Water from a garden hose must not creep along the fixing screws into a mower's three motors, so something has to seal between each motor's flat end face and its flat seat. Taken from the shaft's axis, every face is 42 mm across with four M3 screws on a 35 mm circle; two of the motors have a central boss of 25 mm and the third one of 16 mm, and a single part should fit all three, 150,000 pieces a year. The joint must stay thin, with the motor 0.4 to 0.5 mm off its seat, and it gets warm in use.

A flat ring fills this joint, so I cut it from 0.5 mm silicone sheet with a steel-rule die; no mould is needed. Silicone stays elastic when the motor is warm.

The screws squeeze it only a little, to about 0.49 mm. Silicone keeps its volume, and so wide and thin a ring can hardly bulge: at 50 Shore A it is as stiff as a material of about 120 MPa. Four screws tightened to 0.6 kN each press its 820 mm² with 3 MPa, which takes off 2 to 3%; a sixth would need about 16 kN, more than M3 screws bear. This keeps the motor within its allowed distance as long as the sheet is 0.42 to 0.5 mm thick, so those are the limits to order it to. The outside is 41.6 mm, just inside the motor's edge. The 25.4 mm bore passes the larger boss, and so the smaller one too.

Four 3.2 mm holes fit closely round the M3 screws. That leaves 1.7 mm of silicone outside each hole and 3.2 mm inside it, so every screw is sealed all round.

CAD program (CadQuery, mm):

```python
"""Motor gasket. Under the face of each motor, it seals the screw holes."""

import cadquery as cq

MOTOR_PCD = 35
FACE_GASKET = (41.6, 25.4, 3.2, 0.5)

outside, bore, hole, thickness = FACE_GASKET
result = (
    cq.Workplane("XY")
    .circle(outside / 2)
    .circle(bore / 2)
    .polarArray(MOTOR_PCD / 2, 0, 360, 4)
    .circle(hole / 2)
    .extrude(thickness)
)
```
